The floor of a driverless stacker's body, measured from the steering axis, butts against a 760 mm wide foot beam 167 mm behind, carries a rear wall 141 mm behind, two webs 205 mm either side, scanner walls in the front corners and cover bars 380 to 412 mm out and up to 208 mm behind, and has a bumper carrier beneath its rim. The drive turns within a 240 mm circle; two castors, 290 mm out and 62 mm behind, swivel within 74 mm radius, and their 135 x 110 mm top plates go in from below, while a bumper lead passes 250 mm to the right and 63 mm ahead. The body is 840 mm wide with its nose 154 mm ahead, the bumper's back lies 466 mm out and 194 mm ahead, each castor brings in up to 3.8 kN, and 300 floors are needed yearly.

One flat plate can locate every wall that stands on it, so the part is laser-cut from 12 mm S235, which welds easily.

Its rim follows the body's line 16 mm outside it, which gives the bumper carrier a lap to be welded to and makes the plate 872 mm wide. At the rear it stops against the foot beam, but two wings run on past the beam's ends to 208 mm behind the axis. They carry the cover bars and give the joint a second weld direction. The notch between them is 762 mm wide: at 760 mm, just the beam's own width, normal cutting tolerances can keep the plate from going on. The welds bridge the 1 mm at each end.

The drive well is 290 mm across, 25 mm clear all round for lowering the drive in. Each castor well combines a 156 mm circle, 4 mm outside the swivelling wheel, with a 139 x 114 mm rectangle that lets the top plate through. A 20 mm hole takes the bumper lead and its grommet.

A chamfer mill breaks the edges that a hand meets by 0.4 mm, which the program draws only at the lower mouths of the two holding holes. The plate is too wide for the vise, so two 6.6 mm holes, 175 mm either side of the axis, hold it down.

The part in build123d (millimetres):

```python
"""Base plate. The steering axis stands at x = 0, y = -297; the nose points to -y, the left side to +x, and z = 0 is the ground."""

import math
from build123d import *

SIDES = (1, -1)
EDGE_BREAK = 0.4
NOSE_Y, BOW_R, BOW_ANGLE, CORNER_R, SIDE_X = -451, 1400, 14, 95, 420
SKIN_END_Y = -97
RETURN_R = 8
FLOOR_Z = 62
PLATE_T = 12
FRAME_X = 380
BEAM_GAP = 1  # at each end of the foot beam, so that the notch goes over it; the welds bridge it
FLOOR_WAY_AT = (-250, -360)
FLOOR_WAY_D = 20
BASE_TOOLING_X = 175
MAST_Y = -80
CHANNEL_W = 100
CASTOR_X = 290
CASTOR_Y = -235
CASTOR_WELL_D = 156
CASTOR_PLATE = (135, 110)
DRIVE_Y = -297
WELL_D = 290
CLEARANCE = {3: 3.4, 4: 4.5, 5: 5.5, 6: 6.6, 8: 9, 10: 11, 12: 13.5, 16: 17.5}
Z = Vector(0, 0, 1)
CUT = Mode.SUBTRACT


def sin(degrees):
    return math.sin(math.radians(degrees))


def cos(degrees):
    return math.cos(math.radians(degrees))


def tan(degrees):
    return math.tan(math.radians(degrees))


BOW_Y = NOSE_Y + BOW_R
CORNER_X = SIDE_X - CORNER_R
CORNER_Y = BOW_Y - (BOW_R - CORNER_R) * cos(BOW_ANGLE) + (CORNER_X - (BOW_R - CORNER_R) * sin(BOW_ANGLE)) * tan(BOW_ANGLE)
MAST_YS = (MAST_Y - CHANNEL_W / 2, MAST_Y + CHANNEL_W / 2)
WING_Y = SKIN_END_Y + RETURN_R
HERE = Location()


def facing(point, way):
    return Location(Plane(point, z_dir=way))


def turned(profile, place=HERE, mode=Mode.ADD):
    """Revolves (radius, z) points about the z axis of place."""
    section = Face(Wire.make_polygon([(r, 0, z) for r, z in profile]))
    add(place * Solid.revolve(section, 360, Axis.Z), mode=mode)


def outline(points, radius=0):
    """A polygon with round corners; a third number gives a corner its own radius."""
    face = Face(Wire.make_polygon([p[:2] for p in points]))
    for p in points:
        if r := p[2] if len(p) > 2 else radius:
            face = face.fillet_2d(r, [face.vertices().sort_by_distance((*p[:2], 0))[0]])
    return face if face.normal_at().Z > 0 else -face


def both_sides(half):
    return [*half, *((-p[0], *p[1:]) for p in reversed(half))]


def seats(way, points):
    """Where screw heads bear, and the way that they face."""
    return [facing(p, way) for p in points]


def tooling_holes(places, depth):
    """M6 screws hold the plate on the mill through these. The lower mouth has its edge broken."""
    r = CLEARANCE[6] / 2
    for place in places:
        turned([(0, 0), (r + EDGE_BREAK, 0), (r, -EDGE_BREAK), (r, -depth), (0, -depth)], place, CUT)


def bow(x, out=0):
    return x, BOW_Y - math.sqrt((BOW_R + out) ** 2 - x * x)


def corner(angle, out=0):
    return CORNER_X + (CORNER_R + out) * sin(angle), CORNER_Y - (CORNER_R + out) * cos(angle)


def flank(out, end_y, start_x=None):
    """The body's line in plan, moved outward by out: all round, or the left part from start_x."""
    edge = bow((BOW_R + out) * sin(BOW_ANGLE), out)
    start = (-edge[0], edge[1]) if start_x is None else bow(start_x, out)
    edges = [Edge.make_three_point_arc(start, bow((start[0] + edge[0]) / 2, out), edge)]
    for s in SIDES if start_x is None else SIDES[:1]:
        a, b, c, d, e = ((s * x, y) for x, y in (edge, corner(BOW_ANGLE, out), corner(45, out), corner(90, out), (SIDE_X + out, end_y)))
        edges += [Edge.make_line(a, b), Edge.make_three_point_arc(b, c, d), Edge.make_line(d, e)]
    return edges


def plan(out, end_y):
    face = Face(Wire([*flank(out, end_y), Edge.make_line((SIDE_X + out, end_y), (-SIDE_X - out, end_y))]))
    return face if face.normal_at().Z > 0 else -face


BASE_TOOLING_SEATS = seats(-Z, [(s * BASE_TOOLING_X, DRIVE_Y, FLOOR_Z - PLATE_T) for s in SIDES])

with BuildPart() as part:
    with BuildSketch(Plane.XY.offset(FLOOR_Z)):
        add(plan(16, WING_Y))
        add(outline(both_sides([(FRAME_X + BEAM_GAP, MAST_YS[0]), (FRAME_X + BEAM_GAP, 0)])), mode=CUT)
        with Locations((0, DRIVE_Y)):
            Circle(WELL_D / 2, mode=CUT)
        with Locations(*((s * CASTOR_X, CASTOR_Y) for s in SIDES)):
            Circle(CASTOR_WELL_D / 2, mode=CUT)
            RectangleRounded(CASTOR_PLATE[0] + 4, CASTOR_PLATE[1] + 4, 14, mode=CUT)
        with Locations(FLOOR_WAY_AT):
            Circle(FLOOR_WAY_D / 2, mode=CUT)
    extrude(amount=-PLATE_T)
    tooling_holes(BASE_TOOLING_SEATS, PLATE_T)

result = part.part
```
